In each flipper of a tracked robot, a soft plastic track guide, 26 mm thick, is held between two metal plates. M4 screws pull the plates together at four points: from one side through a 6 mm plate with slots 4.5 mm wide, from the other through a 3 mm plate with 4.5 mm holes. The screws are 12 and 10 mm long. The guide must not be crushed or creep loose, and the joint has to slide along the slots when the track is tensioned and then clamp firmly. Design what stands in the guide at each screw point. 800 a year, outdoors.

Plastic under a tight screw creeps, and the screw goes loose. A metal post as long as the guide is thick, 26 mm, carries the clamping force from plate to plate instead.

It is parted from 8 mm bright bar, so the outside needs no turning. Eight millimetres leaves 2 mm of wall round the M4 thread, and 1.75 mm of face to bear on each side of the 4.5 mm slot. A post of 6 mm would have only 0.75 mm there and would dig in. I choose 7075-T6 for the strength of its threads and that narrow face.

Both ends are tapped 10 mm deep. The screws enter 6 and 7 mm, so neither can bottom before it clamps, and 6 mm of solid metal stays between the holes. The posts are tumbled and thinly anodised against the weather.

The part in FreeCAD (millimetres):

```python
"""Guide post."""

import FreeCAD as App
import Part
from FreeCAD import Vector

GUIDE_W = 26
GUIDE_POST_D = 8
GUIDE_POST_TAP = 10


def make_guide_post():
    """Takes the screws' clamping force off the plastic guide."""
    post = Part.makeCylinder(GUIDE_POST_D / 2, GUIDE_W, Vector(0, 0, -GUIDE_W / 2))
    top = Part.makeCylinder(4 / 2, GUIDE_POST_TAP, Vector(0, 0, GUIDE_W / 2 - GUIDE_POST_TAP))
    bottom = Part.makeCylinder(4 / 2, GUIDE_POST_TAP, Vector(0, 0, -GUIDE_W / 2))
    return post.cut([top, bottom])


result = make_guide_post()
Part.show(result)
```
